The shoulder servo of a robot arm stands out from a column that it travels up and down. Its lower half needs a cover against fingers and splashes. Origin: the joint's vertical axis at the servo's mid-height.

- Servo: 33.5 mm wide and 44 mm high, running back to the column. Its 24 mm idler disc turns in the underside.
- The arm's lower tongue sweeps below, its top face at 26 mm down. The arm's collar sweeps round the front, 44.7 mm from the axis at the level where the two covers meet.
- A 4 mm cable bundle hangs through the underside at 28.5 mm radius and follows the arm through 176°.
- The column's flat flank is 24.1 mm away, at 13° to the servo's square. Never touch it, but leave no room for a finger.
- An angle, 30 mm wide and 1.5 mm thick, is screwed under the servo's tail and stands out 1.2 mm from the flank.
- An upper cover meets this one 4 mm below mid-height; it has 1.7 mm pilot holes at 37 mm radius, 85° to either side of the servo's forward line.
- 150 a year.

This is a thin, double-curved shell with a long slot, needed 150 times a year. Sintered PA12 makes it without tools; it is then painted.

The body is half of a flattened ball, 44 mm in radius, with a 2 mm wall. A cut-out leaves 0.2 mm at each side of the servo's tail, and the shell lies on its underside, so the servo locates it sideways and in height. Fore and aft it can shift 0.3 mm, until it touches the idler. Thin transfer tape between the shell's floor and the servo must therefore hold it, with an even gap round the disc. The lowest face is at 25.3 mm, which leaves 0.7 mm to the sweeping tongue. A 24.6 mm hole clears the idler.

The cable gets an arc-shaped slot, 8.5 mm wide, at 28.5 mm radius, as long as the arm's swing. That is twice the bundle's thickness, yet narrower than a finger.

Towards the column the shell is cut parallel to the flank, 1.5 mm off it, which leaves 0.3 mm to the angle under the servo. Two posts take tapping screws from below. Their heads sit in 4.6 mm pockets that stop 3 mm under the joint, so nothing sticks out into the tongue's path.

The part in FreeCAD (millimetres):

```python
"""Shoulder cover bottom."""

from math import acos, asin, cos, radians, sin

import FreeCAD as App
import Part
from FreeCAD import Vector

X = Vector(1, 0, 0)
Z = Vector(0, 0, 1)
BOTH = (1, -1)
PLAY = 0.3
FLANK, FLANK_ANGLE = Vector(38, -25, 0), -13
ARM_Z = 175
BIG_W = 33.5
BIG_H = 44
BIG_HORN_D = 24
SHOULDER_POSE = -110
SHOULDER, SHOULDER_SWING = Vector(68, -2, ARM_Z), (-1, 175)
SHOULDER_R = 44
COVER_H = 27.5
COVER_TOP = 25.3
COVER_SEAM = -4
COVER_WALL = 2


def polar(radius, angle):
    return Vector(radius * cos(radians(angle)), radius * sin(radians(angle)), 0)


def lower_ellipse(a, b, start, end):
    """Arc of an ellipse in the XZ plane, running down from +x."""
    ellipse = Part.Ellipse(Vector(a, 0, 0), Vector(0, 0, -b), Vector(0, 0, 0))
    return Part.ArcOfEllipse(ellipse, start, end)


def revolve(edges):
    return Part.Face(Part.Wire(edges)).revolve(Vector(0, 0, 0), Z, 360)


r = SHOULDER_R
cover_screws = [polar(r - 7, s * 85) + Z * COVER_SEAM for s in BOTH]

# Flattened ball with a raised rim round the idler disc
horn_r = BIG_HORN_D / 2 + PLAY
rim_r, rim_fillet = 21, 0.7
outer = lower_ellipse(r, COVER_H, asin(-COVER_SEAM / COVER_H), acos(rim_r / r))
rim_side = Vector(rim_r, 0, -COVER_TOP + rim_fillet)
rim_bottom = Vector(rim_r - rim_fillet, 0, -COVER_TOP)
rim_middle = Vector(
    rim_r - rim_fillet + rim_fillet * cos(radians(45)),
    0,
    -COVER_TOP + rim_fillet - rim_fillet * sin(radians(45)),
)
horn_bottom = Vector(horn_r, 0, -COVER_TOP)
horn_top = Vector(horn_r, 0, COVER_SEAM)
cover = revolve([
    Part.LineSegment(horn_top, outer.StartPoint).toShape(),
    outer.toShape(),
    Part.LineSegment(outer.EndPoint, rim_side).toShape(),
    Part.Arc(rim_side, rim_middle, rim_bottom).toShape(),
    Part.LineSegment(rim_bottom, horn_bottom).toShape(),
    Part.LineSegment(horn_bottom, horn_top).toShape(),
])

# Room for the servo, leaving a post round each screw
inner_h = COVER_H - COVER_WALL
inner = lower_ellipse(r - COVER_WALL, inner_h, 0, asin(BIG_H / 2 / inner_h))
floor = Vector(0, 0, -BIG_H / 2)
cavity = revolve([
    Part.LineSegment(Vector(0, 0, 0), inner.StartPoint).toShape(),
    inner.toShape(),
    Part.LineSegment(inner.EndPoint, floor).toShape(),
    Part.LineSegment(floor, Vector(0, 0, 0)).toShape(),
])
post_x, post_r = r - 7, 3.5
post = Part.Face(Part.Wire([
    Part.Arc(
        Vector(post_x, post_r, 0), Vector(post_x - post_r, 0, 0), Vector(post_x, -post_r, 0)
    ).toShape(),
    Part.LineSegment(Vector(post_x, -post_r, 0), Vector(r, -post_r, 0)).toShape(),
    Part.LineSegment(Vector(r, -post_r, 0), Vector(r, post_r, 0)).toShape(),
    Part.LineSegment(Vector(r, post_r, 0), Vector(post_x, post_r, 0)).toShape(),
])).extrude(Z * -COVER_H)
for s in BOTH:
    cavity = cavity.cut(post.rotated(Vector(0, 0, 0), Z, s * 85))
cover = cover.cut(cavity)

# Screw holes and head recesses
for p in cover_screws:
    cover = cover.cut(Part.makeCylinder(2.4 / 2, 3, p, -Z))
    cover = cover.cut(Part.makeCylinder(4.6 / 2, 20, p - Z * 3, -Z))

# The cable's slot below
start, end = (SHOULDER_POSE + a for a in SHOULDER_SWING)
middle = (start + end) / 2
slot_r, slot_w = r - 15.5, 8.5
slot_in, slot_out = slot_r - slot_w / 2, slot_r + slot_w / 2
slot = Part.Face(Part.Wire([
    Part.Arc(polar(slot_out, start), polar(slot_out, middle), polar(slot_out, end)).toShape(),
    Part.Arc(
        polar(slot_out, end),
        polar(slot_r, end) + polar(slot_w / 2, end + 90),
        polar(slot_in, end),
    ).toShape(),
    Part.Arc(polar(slot_in, end), polar(slot_in, middle), polar(slot_in, start)).toShape(),
    Part.Arc(
        polar(slot_in, start),
        polar(slot_r, start) + polar(slot_w / 2, start - 90),
        polar(slot_out, start),
    ).toShape(),
])).extrude(Z * -COVER_H)
cover = cover.cut(slot)

# Opening for the servo's body
servo_w = BIG_W + 2 * 0.2
cover = cover.cut(Part.makeBox(r, servo_w, BIG_H / 2, Vector(-r, -servo_w / 2, -BIG_H / 2)))

# Flat side along the flank
flank_x = (FLANK - SHOULDER).dot(polar(1, FLANK_ANGLE)) + 1.5
beyond = Part.makeBox(2 * r, 4 * r, 2 * COVER_H, Vector(flank_x - 2 * r, -2 * r, -COVER_H))
half = cover.cut(beyond.rotated(Vector(0, 0, 0), Z, FLANK_ANGLE))

result = half.removeSplitter()
Part.show(result)
```
